In a ski knee support, a spring pulls a wire rope over this pulley, which sits in a slot of the lower-leg casting and turns with it. The origin is the knee pivot, x forward, z up; angles run from x towards z.

- Rope: 3.2 mm, at most 3.53 mm thick, its centre on a 28 mm radius. It lies on the pulley from 12° to 164° and pulls 1.9 kN.
- The rope's crimped end reaches up to z = 0.7 mm at x = 25 to 32 mm. Stay clear of it.
- Two 12 mm bushes are pressed in, one from each side, 2.75 mm deep, of which the first 0.6 mm is a lead-in. Until then the pulley must stand at the right angle by itself.
- Slot: 6.47 mm wide at its flat floor, z = -27 mm, and 7.0 mm at the pivot. The floor is flat from x = -0.3 to 28 mm, with 0.5 mm radii in the corners along both sides.
- The upper casting leaves a 30.8 mm radius. A fixed pin, 31 mm from the pivot, must keep the rope in.
- Wet, -25 to 40 °C, low mass. 3,000 a year.

The rope needs a round groove over part of a turn only, so I turn a disc from 6061-T6 and mill away the rest. Hard anodising protects the groove from the wire.

The groove is 3.7 mm wide, for the thickest rope, and flares to 4.2 mm at the rim. The rim is 59.4 mm across: it clears the casting by 1.1 mm and leaves 1.3 mm to the pin, too little for the rope to escape.

The rim runs from 3° to 170°. Its front edge, at z = 1.5 mm, clears the crimped end. A tail reaches down to 0.2 mm above the slot's floor, and holds the angle while the bushes go in: its foot is flat from x = 0.7 mm to the disc's rim at x = 12.8 mm, and its front edge slants out to meet the rim at x = 20 mm, z = -22 mm. This puts the centre of mass at x = 2.2 mm, 1.5 mm ahead of the foot's rear end, so the pulley stands by itself as long as the slot's floor is within 2° of level. A narrow tail, with its foot flat from x = 2.6 to 7.1 mm, would save 3 g, but the centre of mass would lie at x = 0.9 mm, 1.7 mm behind that, and the pulley would tip backwards. The width of 6.3 mm passes the slot's narrow end, but square edges on the foot would catch the corner radii by about 0.01 mm a side, so they have a 0.5 mm chamfer.

At full wrap the rope presses the hub with 2 × 1.9 × sin 76° = 3.7 kN. Between the chamfers of bore and bushes, 3.5 mm of length bears it, at 88 MPa. At its thinnest, about 3.8 mm of metal surrounds the bore. Four 8 mm holes save mass.

The model, in FreeCAD:

```python
"""Pulley. Here the pivot's axis is Z, X points forward and Y up: the brief's z is Y."""

import math

import FreeCAD as App
import Part
from FreeCAD import Vector

PULLEY_PITCH, PULLEY_D, PULLEY_W, ROPE_D, GROOVE_R, GROOVE_FLARE = 28, 59.4, 6.3, 3.2, 1.85, 0.25  # the groove takes 1/8 inch rope at its largest, 3.53
PULLEY_HOLES, PULLEY_HOLE_D, PULLEY_HOLE_R, PULLEY_HOLE_START, PULLEY_HOLE_STEP = 4, 8, 17, 32, 37
SECTOR_FRONT, SECTOR_END, SECTOR_HUB, SECTOR_TAIL, SECTOR_FILLET = 1.5, 170, 10.5, (0, 22), 6  # the rim goes only as far as the rope lies on it; the tail's front corner is outside the disc
BUSH_D = 12
KNUCKLE_FLOOR = -27
SECTOR_FOOT, FOOT_CHAMFER = KNUCKLE_FLOOR + 0.2, 0.5  # the chamfer clears the radii in the slot's corners


def half_section(points):
    """A turned outline from (diameter, z) points; the groove's arc leads from the last point back to the first."""
    line = Part.makePolygon([Vector(d / 2, 0, z) for d, z in points])
    groove = Part.Arc(Vector(GROOVE_D / 2, 0, -GROOVE_R), Vector(GROOVE_D / 2 - GROOVE_R, 0, 0), Vector(GROOVE_D / 2, 0, GROOVE_R))
    return Part.Face(Part.Wire(line.Edges + [groove.toShape()]))


GROOVE_D = 2 * (PULLEY_PITCH - ROPE_D / 2 + GROOVE_R)  # through the centre of the groove's radius
PULLEY_LOWER = [(PULLEY_D - 0.6, -PULLEY_W / 2), (PULLEY_D, 0.3 - PULLEY_W / 2), (PULLEY_D, -GROOVE_R - GROOVE_FLARE), (GROOVE_D, -GROOVE_R)]
PULLEY_UPPER = [(GROOVE_D, GROOVE_R), (PULLEY_D, GROOVE_R + GROOVE_FLARE), (PULLEY_D, PULLEY_W / 2 - 0.3), (PULLEY_D - 0.6, PULLEY_W / 2)]
PULLEY_BORE = [(BUSH_D + 0.8, -PULLEY_W / 2), (BUSH_D, 0.4 - PULLEY_W / 2), (BUSH_D, PULLEY_W / 2 - 0.4), (BUSH_D + 0.8, PULLEY_W / 2)]


def pulley_sector():
    """What is left of the turned disc. Its tail ends 0.2 above the slot's floor, in a foot under the centre of mass."""
    out, foot = PULLEY_D / 2 + 10, SECTOR_FOOT
    angle = math.radians(SECTOR_END)
    hub, rim = Vector(-SECTOR_HUB, 0, 0), Vector(PULLEY_D / 2 * math.cos(angle), PULLEY_D / 2 * math.sin(angle), 0)
    end = rim + (rim - hub).normalize() * 10
    corners = [(end.x, end.y), (hub.x, hub.y), *[(x, foot) for x in SECTOR_TAIL], (SECTOR_HUB, SECTOR_FRONT), (out, SECTOR_FRONT), (out, out), (end.x, out)]
    outline = Part.makePolygon([Vector(x, y, -PULLEY_W) for x, y in [*corners, corners[0]]])
    sector = Part.Face(outline).extrude(Vector(0, 0, 2 * PULLEY_W))
    # the upright edges are those with their middle at z = 0
    hub_edges = [e for e in sector.Edges if abs(e.CenterOfMass.z) < 0.01 and abs(abs(e.CenterOfMass.x) - SECTOR_HUB) < 0.01]
    sector = sector.makeFillet(SECTOR_FILLET, hub_edges)
    foot_edges = [e for e in sector.Edges if abs(e.CenterOfMass.z) < 0.01 and abs(e.CenterOfMass.y - foot) < 0.01]
    return sector.makeFillet(1, foot_edges)


pulley = half_section([*PULLEY_UPPER, *PULLEY_BORE[::-1], *PULLEY_LOWER]).revolve(Vector(0, 0, 0), Vector(0, 0, 1), 360)
pulley = pulley.common(pulley_sector())

# the foot's chamfers, cut by square bars that stand on edge, 1 mm outside the foot's corners
for side in (1, -1):
    y, z, r = SECTOR_FOOT - 1, side * (PULLEY_W / 2 + 1), FOOT_CHAMFER + 2
    square = Part.makePolygon([Vector(-PULLEY_D / 2, y + dy, z + dz) for dy, dz in [(r, 0), (0, r), (-r, 0), (0, -r), (r, 0)]])
    pulley = pulley.cut(Part.Face(square).extrude(Vector(PULLEY_D, 0, 0)))

for i in range(PULLEY_HOLES):
    angle = math.radians(PULLEY_HOLE_START + i * PULLEY_HOLE_STEP)
    base = Vector(PULLEY_HOLE_R * math.cos(angle), PULLEY_HOLE_R * math.sin(angle), -PULLEY_W)
    pulley = pulley.cut(Part.makeCylinder(PULLEY_HOLE_D / 2, 2 * PULLEY_W, base))

result = pulley.removeSplitter()
Part.show(result)
```
